- Job: first gear on a small motor's shaft, in the reducers of a floor-cleaning robot.
- Shaft: 2 mm, knurled; it ends 2.9 mm inside the gear case, measured from the case's inner wall.
- Mate in four of the five places: acetal wheel, module 0.6, 48 teeth, profile shift -0.3, 18 mm away, its face 0.3 to 2.8 mm from that wall.
- Mate in the fifth: the same tooth form with 38 teeth, 15 mm away.
- Heads of the motor's screws leave a free radius of 4.5 mm round the shaft at the tightest place.
- Load: 22 mN m at stall; up to 12,000 rpm; greased, indoors.
- It must go on in one stroke of a bench press.
- Quantity: 1,000,000 a year.

The two centre distances both come out at 12 teeth: 0.6 x (12 + 48) / 2 = 18 mm and 0.6 x (12 + 38) / 2 = 15 mm. So few teeth would be undercut at 20 degrees, so the profile is shifted by +0.3, which the wheels' -0.3 balances.

At stall the tooth carries 22 / 3.6 = 6.1 N, roughly 6.1 / (2.5 x 0.6 x 0.35) = 12 MPa. Plastic is enough, and a million a year pays for moulding. I choose PA6 because unlike plastics wear less on each other than acetal on acetal.

The bore is 1.96 mm, 0.04 under the shaft, with a chamfer at one end to start the press. About 2 mm of nylon remains between bore and tooth root. The gear is 2.6 mm long: pressed on until the shaft's end is flush with its face, it lies 0.3 mm off the wall and covers the wheel's whole face.

CAD program (OpenSCAD, mm):

```openscad
// Pinion. z = 0 is its chamfered face, 0.3 from the gear case's inner wall; z runs on into the case.

$fn = 96;

FINE = 0.6;
SHIFT = 0.3;
BACKLASH = 0.06;
PINION = 12;
PRESSURE = 20;
WIDTH = 2.6;
eps = 0.01;

function polar(r, angle, centre = [0, 0]) = centre + r * [cos(angle), sin(angle)];

// The involute function, in degrees.
function inv(angle) = tan(angle) * 180 / PI - angle;

function circumcentre(a, b, c) =
    let (u = b - a, v = c - a)
    a + [v.y * (u * u) - u.y * (v * v), u.x * (v * v) - v.x * (u * u)] / (2 * cross(u, v));

// Points on the arc from a through b to c, which is less than a half turn.
function arc(a, b, c, steps = 12) =
    let (
        o = circumcentre(a, b, c),
        start = atan2(a.y - o.y, a.x - o.x),
        sweep = atan2(cross(a - o, c - o), (a - o) * (c - o))
    )
    [for (i = [0:steps]) polar(norm(a - o), start + sweep * i / steps, o)];

// An involute gear's outline, 20 degrees, with a tooth on +x.
module teeth(module_size, count, shift = 0) {
    pitch = module_size * count / 2;
    base = pitch * cos(PRESSURE);
    tip = pitch + module_size * (0.9 + shift);
    root = pitch - module_size * (1.2 - shift);
    radii = [root, (max(root, base) + tip) / 2 - 0.1 * module_size, tip];

    function half(r) =
        (90 + (2 * shift * tan(PRESSURE) - BACKLASH / module_size) * 180 / PI) / count
        + inv(PRESSURE) - inv(acos(min(1, base / r)));

    polygon([
        for (k = [0:count - 1])
            let (
                up = [for (r = radii) polar(r, 360 * k / count - half(r))],
                down = [for (r = radii) polar(r, 360 * k / count + half(r))]
            )
            each concat(arc(up[0], up[1], up[2]), arc(down[2], down[1], down[0]))
    ]);
}

// The chamfer at the mouth, z = 0, of a hole of diameter d that runs up.
module lead_in(d, size) {
    translate([0, 0, -eps])
        cylinder(h = size + 0.1 + eps, r1 = d / 2 + size + eps, r2 = d / 2 - 0.1);
}

// It is pressed on until the shaft's end is flush with its face, against the press's anvil.
module motor_pinion(shaft) {
    bore = shaft - 0.04;
    difference() {
        linear_extrude(height = WIDTH)
            teeth(FINE, PINION, SHIFT);
        translate([0, 0, -eps])
            cylinder(h = WIDTH + 2 * eps, d = bore);
        lead_in(bore, 0.3);
    }
}

motor_pinion(2);
```
